This part ties a tubular bumper to the underside of a patrol robot. Datum is the middle of four M8 threads in the frame's flat underside, at ±18 mm across and ±26 mm fore and aft; that face ends 51 mm ahead of the datum. The bumper's two legs are 25 mm steel tubes that run straight forward from 77 mm ahead, 170 mm apart between centres, with their axes 1 mm above the face. A car may push the bumper rearward with 1,000 N at 228 mm above the face. The road is 132 mm below the face, and 105 mm must stay free. Thirty are made a year, for use in spray and stone strike.

The push becomes almost pure bending where the plate leaves the frame: 1,000 × 234 mm to the plate's middle, or 234 N·m. A neck 84 mm wide and 12 mm thick has 2,016 mm³ there, so 116 MPa. If the whole moment reached the front screws, with both countersinks counted as 18 mm slots, 1,152 mm³ would see 203 MPa, still under the 235 MPa of S235. A 10 mm plate would not pass that test.

Ahead of the frame the plate widens to 145 mm, which just meets the inner sides of both legs, and runs along them for 45 mm of weld. The four screws are countersunk from below, so nothing hangs under the plate and 120 mm stays free. The blank is cut by laser; holes and countersinks are made afterwards in a jig, to match the frame.

CAD program (CadQuery, mm):

```python
"""Bumper plate. Forward is -Y and up is +Z; its underside lies on Z = 0, and the brief's datum is at (0, -420, 12)."""

import cadquery as cq

AXLE_Y = 420
SKID_SCREWS = [(x, y) for x in (-18, 18) for y in (-26, 26)]
BUMPER_D = 25
BUMPER_LINE = ((85, -497, 133), (85, -622, 133), (134, -668, 360))
BUMPER_PLATE, BUMPER_NECK = 12, 42
CLEAR = {3: 3.4, 4: 4.5, 5: 5.5, 6: 6.6, 8: 9, 10: 11}
SUNK_HEAD = {4: 8.96, 5: 11.2, 8: 17.92}


def both_sides(points):
    """A closed outline from its left half."""
    return [*points, *((-x, y) for x, y in reversed(points))]


half, rear = BUMPER_LINE[0][0] - BUMPER_D / 2, BUMPER_LINE[0][1] - 5
outline = both_sides([(half, rear - 45), (half, rear), (BUMPER_NECK, rear + 20), (BUMPER_NECK, -AXLE_Y + 42)])
foot = cq.Workplane("XY").polyline(outline).close().extrude(BUMPER_PLATE)
foot = foot.edges("|Z").filter(lambda e: abs(e.Center().y - (rear + 20)) < 0.1).fillet(15)
foot = foot.edges("|Z").filter(lambda e: abs(e.Center().y - (-AXLE_Y + 42)) < 0.1).fillet(8)

# Holes for ISO 10642 screws, sunk from the underside.
underside = cq.Workplane(cq.Plane((0, -AXLE_Y, 0), (1, 0, 0), (0, 0, -1)))
foot = foot.copyWorkplane(underside).pushPoints(SKID_SCREWS).cskHole(CLEAR[8], SUNK_HEAD[8], 90)

result = foot
```
